- Where an aircraft's wing is lowered onto its pod, two electrical connectors mate by themselves. This part holds the pod's two.
- Datum: the pod's middle, and the top of its two rails.
- Rails: 14 mm wide, middles at x = ±70 mm, tops level.
- Connectors: 14 mm round bodies, upright, at x = ±24 mm. Their lower ends lie 0.8 mm above the rails' tops, and their cables leave downward.
- Posts of 16 mm stand on the rails, 70 mm ahead of the connectors' line and 66 mm behind it.
- Load: allow 50 N downward on each connector as the wing goes on.
- The position must match the wing's connectors, which are already fixed.
- One per aircraft, 40 a year.

A flat bridge between the rails is enough. It is 154 mm long, so that it covers both rails to their outer edges, and 28 mm wide, well clear of the posts.

Thickness follows from the push. 50 N acts 39 mm from a rail's inner edge, and the section beside a connector's hole is 13.8 mm wide. In 6 mm plywood that gives about 24 MPa, which birch stands. In 3 mm it would be four times as much, and the plate might break.

The holes are 14.2 mm. That 0.2 mm of play lets the plate be bonded with the connectors mated, so the glue sets them exactly where the wing's halves want them. The plate is cut by laser and varnished.

The part in FreeCAD (millimetres):

```python
"""Pod plug plate."""

import FreeCAD as App
import Part
from FreeCAD import Vector

PLAY = 0.2
THICK_PLY = 6
LONGERON_X = 70
LONGERON_W = 14
PLUG_D = 14
PLUG_PLATE_W = 28
POD_PLUG_X = 24
size = (2 * LONGERON_X + LONGERON_W, PLUG_PLATE_W)
thickness = THICK_PLY
plugs = [(POD_PLUG_X, 0), (-POD_PLUG_X, 0)]

part = Part.makeBox(*size, thickness, Vector(-size[0] / 2, -size[1] / 2, 0))
for x, y in plugs:
    part = part.cut(Part.makeCylinder((PLUG_D + PLAY) / 2, thickness, Vector(x, y, 0)))

result = part
Part.show(result)
```
